Something has to keep the crank on the shaft of our wall coffee grinder, and it sits in the middle of the view. The user takes it off by hand now and then, without a tool.

Heights are from the crank's front face. The shaft's square, with corners 7.94 mm across, stands 0.4 mm above it. An M6 stud follows, with full thread from 2 mm up and its end at 8 mm. The square carries the turning force, so this part only holds the crank down. The eye of the crank under it is 15.5 mm across. Cover the stud's end, since sleeves and fingers pass it. Kitchen damp; 20,000 a year.

It is a small round part with a thread, so I turn it from bar in free-cutting steel and nickel plate it.

The outside is made for fingers: beads and a ring 12.8 mm across, with a 9.2 mm waist between them. The waist still leaves 1.6 mm of metal round the M6 thread. A smooth dome closes the top at 16 mm, so nothing catches a sleeve. Smooth beads and a smooth ring would slip in damp or greasy fingers, as plated steel this small does. So all three have a fine straight knurl of 0.6 mm pitch, 67 grooves 0.25 mm deep, rolled before plating.

The bottom must sit on the crank and not on the square. A 90° countersink starts at 9.4 mm and is still 8.6 mm wide at the square's top, which clears its 7.94 mm corners. The rim outside it bears on the crank.

The thread is 9.5 mm deep, so the 8 mm stud never touches its end. The drilled hole goes to 11.3 mm to give the tap room. Being round, the nut gets only hand tight, and it may need a twist after a hard jolt.

The model, in FreeCAD:

```python
"""Cap nut."""

import math

import FreeCAD as App
import Part
from FreeCAD import Vector

STUD_D = 6
NUT_R, NUT_H, NUT_WAIST, DOME_R = 6.4, 16, 4.6, 4.7
NUT_DRILL = 11.3
NUT_SINK = 9.4
KNURL_GROOVES, KNURL_DEEP = 67, 0.25  # 0.6 mm pitch

AXIS = Vector(0, 0, 1)


def rounded(*corners):
    """A face through corners (x, y) or (x, y, rounding)."""
    points = [Vector(c[0], 0, c[1]) for c in corners]
    bends = []  # start, middle and end of each corner's arc
    for i, corner in enumerate(corners):
        p = points[i]
        r = corner[2] if len(corner) > 2 else 0
        if not r:
            bends.append((p, p, p))
            continue
        back = (points[i - 1] - p).normalize()
        ahead = (points[(i + 1) % len(points)] - p).normalize()
        inward = (back + ahead).normalize()
        half = back.getAngle(ahead) / 2
        reach = r / math.tan(half)
        bends.append((p + back * reach, p + inward * (r / math.sin(half) - r), p + ahead * reach))

    edges = []
    for i, (start, middle, end) in enumerate(bends):
        edges.append(Part.LineSegment(bends[i - 1][2], start).toShape())
        if start != end:
            edges.append(Part.Arc(start, middle, end).toShape())
    return Part.Face(Part.Wire(edges))


def nut_section():
    """Two beads, a waist, a ring and a dome."""
    return rounded((0, 0), (NUT_R, 0, 0.4), (NUT_R, 1.2, 0.8), (NUT_R - 0.9, 2.2, 0.5), (NUT_R, 2.8, 0.6), (NUT_R, 3.8, 0.8), (NUT_WAIST, 5.8, 0.8), (NUT_WAIST, 7, 0.8),
                   (NUT_R, 8.2, 0.8), (NUT_R, 9.5, 0.8), (DOME_R, 10.4, 0.6), (DOME_R, NUT_H, DOME_R - 0.2), (0, NUT_H))


# The section starts at a groove, so that the seam splits no land of the knurl
section = nut_section().rotated(Vector(), AXIS, 180 / KNURL_GROOVES)
nut = section.revolve(Vector(), AXIS, 360)
nut = nut.cut(Part.makeCylinder(STUD_D / 2, NUT_DRILL))
nut = nut.cut(Part.makeCone(NUT_SINK / 2, 0, NUT_SINK / 2))  # 90 degrees

# Straight knurl on the beads and the ring; the waist and the dome are too slim for it to reach
groove = Part.Face(Part.makePolygon([
    Vector(NUT_R + KNURL_DEEP, 0, 0),
    Vector(NUT_R, KNURL_DEEP, 0),
    Vector(NUT_R - KNURL_DEEP, 0, 0),
    Vector(NUT_R, -KNURL_DEEP, 0),
    Vector(NUT_R + KNURL_DEEP, 0, 0),
])).extrude(Vector(0, 0, NUT_H))
knurl = [groove.rotated(Vector(), AXIS, (i + 0.5) * 360 / KNURL_GROOVES) for i in range(KNURL_GROOVES)]

result = nut.cut(knurl)
Part.show(result)
```
